- Body of the left powered hip of a walking exoskeleton; it hangs the leg from the pelvis. Indoors; 100 a year.
- Datum: pivot centre; x toward the drive screw, y toward the wearer, z along the screw.
- Pivot: two 32 x 7 bearings, outer faces at y ±22. A crank 25 mm wide swings 155° between them.
- Screw at x 80: a 28 mm thrust housing sits on face z 174, with M3 on a 34.5 mm circle; M24 x 1 tail cap at z −21 to −13.
- Guide rail, 15 mm wide, z −12.5 to 165.5: seat at x 112.46, M4 at z 16, 56, 96, 136. A shim, nominally 0.46 mm, lies under its foot, whose ends are bevelled 4.5 mm in x by 7 mm in z to clear the cavity's corners.
- Motor mount on z 174: M4 at x 46 and 114, y ±15.
- Electronics box on x 120: M3 at y ±15, z 60 and 148.
- Pelvic bracket at y 30: M6 at x 68 and 104, 5 mm dowels at x 86, all at z 0 and 50.
- Cover panel on y −22: M3 at x/z 56/169.5, 104/169.5, 116/76, 106/−18, 34/−18 and 12/37.5.
- Pivot caps on y ±22: three M2.5 each, 19.5 mm from the pivot. The outer cap holds an angle sensor, whose leads run through the cavity and out at z 40 into the electronics box.
- Loads: 104 N m about the pivot, 2.3 kN along the screw.

Screw, rail and pivot must stay in line under 2.3 kN, so one block of 7075-T6 holds all three seats. At 100 a year it is milled.

The cavity opens on the side away from the wearer, where rail and carriage go in. It is 41.5 mm deep, so its main corners have a 7 mm radius for a stout cutter. Its floor is only 2.5 mm thick, because the load runs round it: through an 8 mm roof under the thrust housing, a 7.5 mm wall behind the rail and two 8.75 mm cheeks beside the crank.

Such a floor is too thin for M6 threads. A pad stands 8 mm proud there and gives them 10.5 mm. If the screws slip, the two dowels, 50 mm apart, take 104 / 0.05 = 2.1 kN each.

Each bearing seats against a shoulder with a 29 mm bore, which holds the outer ring and clears the inner.

The part in CadQuery (millimetres):

```python
"""Left hip housing."""

import math
import cadquery as cq

PITCH = {2.5: 0.45, 3: 0.5, 4: 0.7, 5: 0.8, 6: 1, 8: 1.25}
TAP_DRILL = {2.5: 2.05, 3: 2.5, 4: 3.3, 5: 4.2, 6: 5, 8: 6.8}
CLEAR = {2.5: 2.9, 3: 3.4, 4: 4.5, 5: 5.5, 6: 6.6, 8: 9}
LEAD_IN = 0.4
SCREW_X = 80
HOUSING_X, HOUSING_Y, HOUSING_TOP, BOSS_R, HOUSING_EDGE = (40, 120), 22, 174, 24, 1.5
RAIL_X, RAIL_SHIM = 112, 0.46  # the rail's foot, and the shim under it as nominal sizes leave it
CAVITY_X, CAVITY_Z, CAVITY_FLOOR, CAVITY_R = (43, RAIL_X + RAIL_SHIM), (-13, 166), 19.5, 7
HIP_HEEL, HIP_FLARE = (112, -16, 8), (10, 84, -30)  # centres and radii of the outline's arcs
HIP_THROAT = [(43, 68, 15), (14, 34, CAVITY_R), (27, 20, 8), (27, CAVITY_Z[0], CAVITY_R)]
SLOT_Y = 13.25
HIP_SLOT = (62, 34)
SLOT_R = 9
PIVOT_BEARING = (20, 23.8, 32, 7)
PIVOT_SHOULDER = 29
PIVOT_CAP_SCREW_R = 19.5
SENSOR_GROOVE = (17.5, 36, 4, 3)
SENSOR_NOTCH = (40, 7)
HIP_PANEL_SCREWS = [(56, 169.5), (104, 169.5), (116, 76), (106, -18), (34, -18), (12, 37.5)]
MOUNT_PAD, MOUNT_PAD_Y = (58, 117, -10, 60, 8), 30
MOUNT_SCREWS, MOUNT_DOWELS = [(68, 0), (104, 0), (68, 50), (104, 50)], [(86, 0), (86, 50)]
RAIL_SCREWS_Z = (16, 56, 96, 136)
RAIL_SCREW_SINK = 4.2
THRUST_D = 28
FINE_THREAD = 24
FLANGE_PCD = 34.5
TAIL_Z = -21
MOUNT_FOOT_HOLES = (68, 30)
SERVO_HOLES = (88, 30)
SERVO_AT = (43, 104)


def outline(plane, corners):
    """A closed wire through corners (u, v, radius)."""
    points = [cq.Vector(u, v) for u, v, r in corners]
    arcs = []
    for k, (p, (_, _, r)) in enumerate(zip(points, corners)):
        a = (points[k - 1] - p).normalized()
        b = (points[(k + 1) % len(points)] - p).normalized()
        half = a.getAngle(b) / 2
        reach = r / math.tan(half)
        middle = p + (a + b).normalized() * (r / math.sin(half) - r)
        arcs.append([(q.x, q.y) for q in (p + a * reach, middle, p + b * reach)])
    return closed(plane, arcs)


def tangent(plane, circles):
    """A closed wire that runs anticlockwise round circles (u, v, radius); a negative radius is a hollow."""
    normals = []
    for (u0, v0, r0), (u1, v1, r1) in zip(circles, circles[1:] + circles[:1]):
        normals.append(math.atan2(v1 - v0, u1 - u0) - math.acos((r0 - r1) / math.hypot(u1 - u0, v1 - v0)))
    arcs = []
    for k, (u, v, r) in enumerate(circles):
        sweep = (normals[k] - normals[k - 1]) % math.tau - (math.tau if r < 0 else 0)
        angles = [normals[k - 1] + f * sweep for f in (0, 0.5, 1)]
        arcs.append([(u + r * math.cos(a), v + r * math.sin(a)) for a in angles])
    return closed(plane, arcs)


def closed(plane, arcs):
    """Joins arcs (start, middle, end) with straight lines."""
    wire = plane.moveTo(*arcs[0][0]).threePointArc(*arcs[0][1:])
    for start, middle, end in arcs[1:]:
        wire = wire.lineTo(*start).threePointArc(middle, end)
    return wire.close()


def grid(w, h, u=0, v=0):
    return [(u + i * w / 2, v + j * h / 2) for i in (-1, 1) for j in (-1, 1)]


def polar(r, degrees):
    return r * math.cos(math.radians(degrees)), r * math.sin(math.radians(degrees))


def tapped(places, d, depth):
    return places.cboreHole(TAP_DRILL[d], d, depth, depth + 2 * PITCH[d])


PIVOT_CAP_SCREWS = [polar(PIVOT_CAP_SCREW_R, a) for a in (60, 180, 300)]
FLANGE_SCREWS = [polar(FLANGE_PCD / 2, a) for a in (45, 135, 225, 315)]


def make_left_hip_housing():
    # the sides that are worked on, each facing outwards
    open_side = cq.Workplane("XZ", origin=(0, -HOUSING_Y, 0))  # (x, z)
    closed_side = cq.Workplane("ZX", origin=(0, HOUSING_Y, 0))  # (z, x)
    mount_side = cq.Workplane("ZX", origin=(0, MOUNT_PAD_Y, 0))  # (z, x)
    top = cq.Workplane("XY", origin=(SCREW_X, 0, HOUSING_TOP))
    bottom = cq.Workplane("YX", origin=(SCREW_X, 0, -BOSS_R))
    back_wall = cq.Workplane("YZ", origin=(HOUSING_X[1], 0, 0))  # (y, z)

    corners = [(HOUSING_X[1] - 2, HOUSING_TOP - 2, 2), (HOUSING_X[0] + 2, HOUSING_TOP - 2, 2)]
    housing = (
        tangent(cq.Workplane("XZ", origin=(0, -HOUSING_Y, 0)), [(0, 0, BOSS_R), HIP_HEEL, *corners, HIP_FLARE])
        .extrude(-2 * HOUSING_Y)
        .faces("|Y")
        .edges()
        .fillet(HOUSING_EDGE)
    )
    x0, x1, z0, z1, r = MOUNT_PAD
    mount_pad = (
        cq.Workplane(origin=(x0, HOUSING_Y, z0))
        .box(x1 - x0, MOUNT_PAD_Y - HOUSING_Y, z1 - z0, centered=False)
        .edges("|Y")
        .fillet(r)
    )
    housing = housing.union(mount_pad)

    # cavity and clevis
    (front, back), (floor, roof) = CAVITY_X, CAVITY_Z
    cavity = [(back, floor, CAVITY_R), (back, roof, CAVITY_R), (front, roof, CAVITY_R), *HIP_THROAT]
    housing = outline(housing.copyWorkplane(open_side), cavity).cutBlind(-(CAVITY_FLOOR + HOUSING_Y))
    clevis = (
        cq.Workplane(origin=(-2 * BOSS_R, -SLOT_Y, -BOSS_R - 1))
        .box(HIP_SLOT[0] + 2 * BOSS_R, 2 * SLOT_Y, HIP_SLOT[1] + BOSS_R + 1, centered=False)
        .edges("|Z")
        .fillet(SLOT_R)
    )
    housing = housing.cut(clevis)

    # seats for 6804 bearings, H7
    bearing_d, bearing_depth = PIVOT_BEARING[2:]
    for side in (open_side, closed_side):
        housing = (
            housing.copyWorkplane(side)
            .pushPoints([(0, 0)])
            .cskHole(bearing_d, bearing_d + 2 * LEAD_IN, 90, bearing_depth)
        )
    housing = housing.copyWorkplane(open_side).pushPoints([(0, 0)]).hole(PIVOT_SHOULDER, 2 * HOUSING_Y)
    housing = housing.copyWorkplane(open_side).pushPoints(PIVOT_CAP_SCREWS).hole(2.5, 2 * HOUSING_Y)

    # screw's seats and motor mount
    roof_t = HOUSING_TOP - CAVITY_Z[1]
    thrust_d = THRUST_D + 0.02
    housing = housing.copyWorkplane(top).pushPoints([(0, 0)]).cskHole(thrust_d, thrust_d + 2 * LEAD_IN, 90, roof_t)
    feet = grid(*MOUNT_FOOT_HOLES)
    housing = tapped(housing.copyWorkplane(top).pushPoints(feet[:2]), 4, 13)  # through into the cavity
    housing = tapped(housing.copyWorkplane(top).pushPoints(feet[2:]), 4, 10)  # blind in the rail's wall
    housing = housing.copyWorkplane(top).pushPoints(FLANGE_SCREWS).hole(3, roof_t)
    housing = (
        housing.copyWorkplane(bottom)
        .pushPoints([(0, 0)])
        .cboreHole(FINE_THREAD, 2 * SLOT_Y, TAIL_Z + BOSS_R, CAVITY_Z[0] + BOSS_R)
    )

    # rail, panel and electronics box
    wall_t = HOUSING_X[1] - back
    housing = (
        housing.copyWorkplane(back_wall)
        .pushPoints([(0, z) for z in RAIL_SCREWS_Z])
        .cboreHole(CLEAR[4], 8, RAIL_SCREW_SINK, wall_t)
    )
    housing = tapped(housing.copyWorkplane(open_side).pushPoints(HIP_PANEL_SCREWS), 3, 9)
    housing = (
        housing.copyWorkplane(back_wall)
        .pushPoints(grid(*SERVO_HOLES[::-1], 0, SERVO_AT[1]))
        .hole(3, wall_t)
    )

    # sensor's groove and notch
    start, end, width, depth = SENSOR_GROOVE
    housing = (
        housing.copyWorkplane(open_side)
        .pushPoints([((start + width / 2 + end) / 2, 0)])
        .slot2D(end - start + width / 2, width)
        .cutBlind(-depth)
    )
    z, width = SENSOR_NOTCH
    housing = (
        housing.copyWorkplane(open_side)
        .pushPoints([(HOUSING_X[1], z)])
        .rect(20, width)
        .cutBlind(-width)
    )

    # mount
    mount_t = MOUNT_PAD_Y - CAVITY_FLOOR
    housing = housing.copyWorkplane(mount_side).pushPoints([(z, x) for x, z in MOUNT_SCREWS]).hole(6, mount_t)
    housing = (
        housing.copyWorkplane(mount_side)
        .pushPoints([(z, x) for x, z in MOUNT_DOWELS])
        .cskHole(4.98, 4.98 + 2 * LEAD_IN, 90, mount_t)
    )
    return housing


result = make_left_hip_housing()
```
